A motor shaft may sit 0.15 mm off the axis of the gear that it drives. Between the shaft's hub and the gear's cam goes a part that passes the turning on and lets the two slide. z = 0 is the cam's end face.
- Cam: 26 mm across at this face, with an open slot along X, 5 mm wide and 1.5 deep.
- Hub: an 18 mm neck passes through. Its 26 mm flange begins at z = 2.1, with a slot along Y, 5 mm wide and cut right through the 2 mm flange.
- Peak torque 2 N m, up to 7,300 rpm, in grease.
- Turning play from shaft to cam is divided by 50 at the gear's output, and may be 12 arcsec there.
- 3,000 a year.

Sliding in two crossed directions takes two pairs of lugs at 90°, one pair on each face of a ring. The ring is 2 mm thick, which leaves 0.1 mm of end float, and 26 mm across like its neighbours. Its 18.6 mm bore clears the neck by 0.3 mm all round, twice the shaft's offset.

The lugs are 1.4 mm high, so they never touch the cam's slot floor. They are 4.985 mm wide. With 0.015 mm of play over a span of 25.5 mm, two pairs give 4 × 0.015 / 25.5 / 50, or 10 arcsec at the output. Milling alone would not hold that width over 3,000 a year, so the lugs are ground.

At 2 N m each lug presses with about 92 N on 4.9 mm², only 19 MPa, but it slides at every turn. Hence C45, turned as a plain ring, milled, hardened and then ground.

The model, in FreeCAD:

```python
"""Oldham ring. Lugs along X slide in the cam, lugs along Y in the hub."""

import FreeCAD as App
import Part
from FreeCAD import Vector

SMALL_EDGE = 0.3
OLDHAM_D, OLDHAM_BORE, OLDHAM_T = 26, 18.6, 2
SLOT_W, SLOT_DEPTH = 5, 1.5
LUG_W, LUG_H = SLOT_W - 0.015, SLOT_DEPTH - 0.1  # lugs and slots are ground; their play is 10 arcsec at the output

height = OLDHAM_T + 2 * LUG_H
base = Vector(0, 0, -LUG_H)
ring = Part.makeCylinder(OLDHAM_D / 2, height, base)
ring = ring.cut(Part.makeCylinder(OLDHAM_BORE / 2, height, base))
ring = ring.makeChamfer(SMALL_EDGE, [e for e in ring.Edges if isinstance(e.Curve, Part.Circle)])

for bottom, turn in ((-LUG_H, 0), (OLDHAM_T, 90)):
    waste = Part.makeBox(2 * OLDHAM_D, OLDHAM_D, LUG_H, Vector(-OLDHAM_D, LUG_W / 2, bottom))
    for angle in (turn, turn + 180):
        ring = ring.cut(waste.rotated(Vector(0, 0, 0), Vector(0, 0, 1), angle))

result = ring.removeSplitter()
Part.show(result)
```
